One plate closes the top of a six-legged robot's body, carries 10 kg and lets hands reach the wiring below; each leg pushes it up with 105 N and sideways with 310 N. From its centre, "out" runs square to sides at 0°, 60° and so on, "along" counter-clockwise from each side's middle: posts take countersunk M6 screws at out 215, and leg discs 45 across sit underneath at radius 265, at 30°, 90° and so on, each with four M3 screws on a 38 circle, 45° off radial, and a central screw with a 7.6 head from above. More M3 screws enter from below: all sides, out 170/200, along ±52; out 226/256, along −11; out 234, along 63; sides 0°, 180°, 240°, 300°, out 170/200, along 0/±67; side 60°, out 210, along 24/48; and side 120°'s edge takes two M4 screws, along 15/51.

A flat plate with many holes from one datum suits laser cutting, then drilling and tapping. I use 6061-T6, which threads well.

The outline is a hexagon, 600 across corners before their 5 mm rounding. Its flats lie 259.8 out, which leaves 2.3 mm of metal outside the outermost M3 holes at 256. The window is a hexagon too, with flats 166.3 out, just inside the row at 170. It gives access to the wiring and saves 95,800 mm² × 8 mm × 2.7 g/cm³ = 2.1 kg.

Thickness is 8 mm. The M4 holes in the edge then keep 2 mm of metal above and below. The M3 holes are blind, with 4.8 mm of thread, and end about 1.4 mm under the top face, so their screws can't reach the load. The post screws are countersunk for the same reason. An 8 mm hole over each leg disc passes the centre screw's head.

CAD program (FreeCAD, mm):

```python
"""Top plate."""

import FreeCAD as App
import Part
from FreeCAD import Vector
from math import cos, radians, sin, tan

PLATE_R, PLATE_T, PLATE_CORNER = 300, 8, 5  # hexagon, to its corners
WINDOW_R, WINDOW_CORNER = 192, 4
HIP_R = 265  # circle of the swing axes
POST_R = 215
LEG_AT = [90, 30, -30, -90, -150, 150]
PITCH = {3: 0.5, 4: 0.7, 5: 0.8, 6: 1.0, 8: 1.25, 10: 1.5}
CLEAR = {3: 3.4, 4: 4.5, 5: 5.5, 6: 6.6, 8: 9, 10: 11}
SINK = {4: 9.0, 6: 13.5, 10: 22.4}
DRILL_POINT = 118
HORN_OUTER_CIRCLE = 38
M4_THREAD = 10.5
HEAD_HOLE = 8  # passes the head of a medium horn's centre screw
BLIND_THREAD = 4.8  # M3 in the top plate's underside
BOARD_OUT = 185
BOARD_PITCH = (67, 30)
BOARD_SIDE = {"lift": 0, "signal": 300, "swing": 240, "knee": 180}  # a fuse board for each kind of joint, and the controller
STOP_SIDE, STOP_ALONG = 120, 33  # the stop button stands out between two legs
STOP_PITCH = 36
PANEL_SIDE = 60
PANEL_AT = (226, 36)
PANEL_HOLES = (16, 24)
CLIP_ALONG = 52
SOCKET_AT = (241, -11)
SOCKET_PITCH = 30
ENTRY = (247, 63)
ENTRY_D = 10
P_CLIP_SCREW = 8
FLIP = App.Placement(Vector(0, 0, 0), App.Rotation(Vector(1, 0, 0), 180))
OUTWARD = App.Placement(Vector(0, 0, 0), App.Rotation(Vector(0, 1, 0), 90))


def ring(circle, start=0, count=4):
    """Points evenly round a pitch circle."""
    return [(circle / 2 * cos(radians(start + k * 360 / count)), circle / 2 * sin(radians(start + k * 360 / count))) for k in range(count)]


def side(angle, out=0, along=0, z=0):
    """A place at one side of the body: x points out, y along."""
    turn = App.Rotation(Vector(0, 0, 1), angle)
    return App.Placement(turn.multVec(Vector(out, along, z)), turn)


def drilled_depth(m, thread):
    """The tap drill's full diameter runs two pitches past the thread."""
    return thread + 2 * PITCH[m]


def turned(profile):
    """A solid turned about the z axis from points (radius, z)."""
    points = [Vector(r, 0, z) for r, z in profile]
    face = Part.Face(Part.makePolygon(points + points[:1]))
    return face.revolve(Vector(0, 0, 0), Vector(0, 0, 1), 360)


def tapped(m, thread):
    """The room of a blind tapped hole that goes down from z = 0."""
    core, depth = (m - PITCH[m]) / 2, drilled_depth(m, thread)
    return turned([(0, 0), (0, -depth - core / tan(radians(DRILL_POINT / 2))), (core, -depth), (core, -thread), (m / 2, -thread), (m / 2, 0)])


BOARD_HOLES = [(x * BOARD_PITCH[0], y * BOARD_PITCH[1] / 2) for x in (1, 0, -1) for y in (1, -1)]
SCREWED = {
    "horn": [side(angle, HIP_R + x, y) for angle in LEG_AT for x, y in ring(HORN_OUTER_CIRCLE, 45)],
    "board": [side(angle, BOARD_OUT + y, x) for angle in BOARD_SIDE.values() for x, y in BOARD_HOLES],
    "entry": [side(angle - 30, ENTRY[0] - ENTRY_D / 2 - P_CLIP_SCREW, ENTRY[1]) for angle in LEG_AT],
    "clip": [side(angle - 30, BOARD_OUT + x * BOARD_PITCH[1] / 2, end * CLIP_ALONG) for angle in LEG_AT for end in (1, -1) for x in (1, -1)],
    "socket": [side(angle - 30, SOCKET_AT[0] + x * SOCKET_PITCH / 2, SOCKET_AT[1]) for angle in LEG_AT for x in (1, -1)],
    "panel": [side(PANEL_SIDE, PANEL_AT[0] - PANEL_HOLES[0], PANEL_AT[1] + y * PANEL_HOLES[1] / 2) for y in (1, -1)],
}
TOP_TAPPED = [at * FLIP for places in SCREWED.values() for at in places]  # M3, blind
EDGE_TAPPED = [side(STOP_SIDE, PLATE_R * cos(radians(30)), STOP_ALONG + x * STOP_PITCH / 2, PLATE_T / 2) * OUTWARD for x in (1, -1)]  # M4, in the top plate's edge
POST_HOLES = ring(2 * POST_R, 0, 6)
HIP_HOLES = ring(2 * HIP_R, 30, 6)


def hexagon(radius, corner):
    """A hexagonal prism as thick as the plate, with rounded corners."""
    points = [Vector(x, y, 0) for x, y in ring(2 * radius, 30, 6)]
    prism = Part.Face(Part.makePolygon(points + points[:1])).extrude(Vector(0, 0, PLATE_T))
    return prism.makeFillet(corner, [e for e in prism.Edges if e.BoundBox.ZLength > PLATE_T / 2])


plate = hexagon(PLATE_R, PLATE_CORNER).cut(hexagon(WINDOW_R, WINDOW_CORNER))

clear, sink = CLEAR[6] / 2, SINK[6] / 2
countersunk = turned([(0, 0), (clear, 0), (clear, PLATE_T - (sink - clear)), (sink, PLATE_T), (0, PLATE_T)])
blind, deep = tapped(3, BLIND_THREAD), tapped(4, M4_THREAD)

holes = [Part.makeCylinder(HEAD_HOLE / 2, PLATE_T, Vector(x, y, 0)) for x, y in HIP_HOLES]
holes += [countersunk.translated(Vector(x, y, 0)) for x, y in POST_HOLES]
holes += [blind.transformed(at.toMatrix()) for at in TOP_TAPPED]
holes += [deep.transformed(at.toMatrix()) for at in EDGE_TAPPED]

result = plate.cut(holes)
Part.show(result)
```
